A robot's plastic neck and head need a firm seat on top of the steel frame. The neck is a tube with an 84 mm bore in its lowest 18 mm, where a ledge 3 mm wide steps inward and rests on our part. Two M4 screws come in from left and right through the neck's wall, 13 mm above its lower edge.

Below, the frame ends in a 20 mm square steel tube, 20 mm behind the neck's axis, with its top 8 mm above the neck's lower edge. Its other end is closed, so it has to breathe at the top. Three 4 mm leads with plugs rise about 20 mm ahead of the axis.

A guest may push the head's top, 277 mm above the ledge, with up to about 100 N; beyond that the robot tips or rolls away. 300 a year.

Between the tube's top at 8 mm and the ledge at 18 mm there are 10 mm, and I fill them with one disc of 10 mm steel. That thickness also gives the side screws something to hold: an M4 thread tapped into the rim at mid-height has 3 mm of steel above and below it.

The disc is 83.6 mm across, so the neck slips over it with 0.2 mm all round and is centred without play that shows. S235 welds to the tube.

The push makes 100 × 277 = 27.7 N m. The neck then rocks on its ledge and pulls on the two screws with about 340 N each.

A 24 mm hole, 16 mm ahead of the centre, passes leads and plugs. A 10 mm hole over the tube lets it breathe. Outline and holes are laser-cut; only the rim is drilled and tapped.

The part in FreeCAD (millimetres):

```python
"""Neck flange. z = 0 is its underside, 8 mm above the neck's lower edge; the z axis is the neck's, and -y points ahead."""

import FreeCAD as App
import Part
from FreeCAD import Vector

SIDES = (1, -1)  # left, right
NECK_BORE = 84
TUBE = 20
VENT = 6
FRAME_BACK = 30
NECK_POST_Y = FRAME_BACK - TUBE / 2
NECK_FLANGE_T = 10

NECK_CABLE = (0, -16, 24)

r = NECK_BORE / 2 - 0.2
part = Part.makeCylinder(r, NECK_FLANGE_T)
part = part.cut(Part.makeCylinder(NECK_CABLE[2] / 2, NECK_FLANGE_T, Vector(NECK_CABLE[0], NECK_CABLE[1], 0)))
part = part.cut(Part.makeCylinder(VENT / 2 + 2, NECK_FLANGE_T, Vector(0, NECK_POST_Y, 0)))
for side in SIDES:
    part = part.cut(Part.makeCylinder(4 / 2, 11, Vector(side * (r - 10), 0, NECK_FLANGE_T / 2), Vector(side, 0, 0)))

result = part.removeSplitter()
Part.show(result)
```
